A cable coupling sits behind the foot of a curved housing column and must be reached in service. This cover closes the opening.

Datum: the column's centre of curvature, at the housing's lower edge.

- Column wall: outer radius 105.2 mm at the edge, 4 mm thick, leaning inward by 0.55°.
- Opening: ±17°, from the edge up to 86 mm. Round it the wall is recessed by 2 mm, to ±21° and up to 93 mm.
- A steel cube with an M4 thread stands behind the opening, 10 mm above the edge, its face at radius 100.8 mm.
- A metal base lies 7 mm below the edge and stays on during service.
- Flush with the column outside; one screw at most, whose head may stand 2 mm proud.
- It closes a space with low-voltage wiring, so it must be flame-retardant.
- 150 a year.

With one screw allowed at the bottom, the top has to hold itself, so a 2.5 mm thick hook reaches 4 mm up behind the wall. To free it the hatch drops about 5 mm, which the 7 mm gap above the base permits.

The body has two layers. The outer one, 2 mm thick, fills the recess and overlaps the opening by 4° a side, about 7 mm, so there is no straight gap into the wiring. The inner one fills the opening and brings the thickness to 4 mm. Both follow the wall's curve and lean, with a 0.4 mm seam.

A round pad behind the screw stands 0.3 mm proud and meets the cube, so tightening does not bow the cover. The hole is 4.5 mm, in a flat seat of 8.2 mm for the head.

At 150 a year this curved shape is printed in ABS V0 and painted.

CAD program (OpenSCAD, mm):

```openscad
// Hatch. The origin is on the column's centre of curvature, 32 mm below the housing's lower edge; x points out through the screw, z up.

$fn = 96;
WALL_FN = 360;  // for the large radii
eps = 0.01;

CLEAR_4 = 4.5;  // clearance hole for M4, ISO 273
EDGE = 0.5;  // how far the screw head's seat lies inside the wall's radius at the lower edge
WALL = 4;
DRAFT = 0.55;
DRAFT_Z = 160;
SEAM = 0.4;
BODY_Z = 32;
COLUMN_R1 = 104;
HATCH_HALF = 21;
HATCH_TOP = 125;
HATCH_T = 2;
HATCH_SCREW_Z = 42;
// the opening behind the hatch
DOOR_HALF = 17;
DOOR_TOP = 118;
HOOK_LAP = 4;
CUBE = 14;
HEAD_R = 4.1;

// How far the housing's walls stand in at that height.
function drafted(z) = (z - DRAFT_Z) * tan(DRAFT);

SPLAY = -drafted(BODY_Z);
HATCH_SEAT = COLUMN_R1 + SPLAY - WALL - 0.4;

// A place at that radius and height whose z points outward along +x.
module radial(r, z) {
    translate([r, 0, z]) rotate([0, 90, 0]) children();
}

// A wedge about +x, its flanks moved in by inset.
module sector(half, inset = 0) {
    apex = inset / sin(half);
    x = 2 * COLUMN_R1 * cos(half);
    y = 2 * COLUMN_R1 * sin(half);
    polygon([[apex, 0], [apex + x, -y], [apex + x, y]]);
}

// The section of a layer of the round, drafted wall, between two depths.
module layer(depth, sunk, top) {
    r0 = COLUMN_R1 - drafted(BODY_Z);
    r1 = COLUMN_R1 - drafted(top);
    polygon([[r0 - sunk, BODY_Z], [r0 - depth, BODY_Z], [r1 - depth, top], [r1 - sunk, top]]);
}

// Revolves a section about the column's axis, within a sector in plan.
module patch(half) {
    intersection() {
        rotate_extrude($fn = WALL_FN) children();
        linear_extrude(HATCH_TOP) sector(half, SEAM);
    }
}

back = COLUMN_R1 - drafted(DOOR_TOP) - WALL - 0.3;
hook = [
    [back + 1, DOOR_TOP - SEAM],
    [back, DOOR_TOP - SEAM],
    [back, DOOR_TOP + HOOK_LAP],
    [back - 2.5, DOOR_TOP + HOOK_LAP],
    [back - 2.5, DOOR_TOP - 3],
    [back + 1, DOOR_TOP - 8]
];

difference() {
    union() {
        // the cover
        patch(HATCH_HALF) layer(0, HATCH_T, HATCH_TOP - SEAM);

        // the part that fills the opening
        patch(DOOR_HALF) {
            polygon(hook);  // hooks behind the wall
            layer(HATCH_T / 2, WALL, DOOR_TOP - SEAM);
        }

        // the screw's seat
        radial(HATCH_SEAT, HATCH_SCREW_Z) cylinder(r = CUBE / 2, h = 1);
    }

    // the screw's hole and the recess for its head
    radial(COLUMN_R1 + SPLAY, HATCH_SCREW_Z) {
        translate([0, 0, -WALL - 1]) cylinder(d = CLEAR_4, h = WALL + 1);
        translate([0, 0, -EDGE]) cylinder(r = HEAD_R, h = EDGE + eps);
    }
}
```
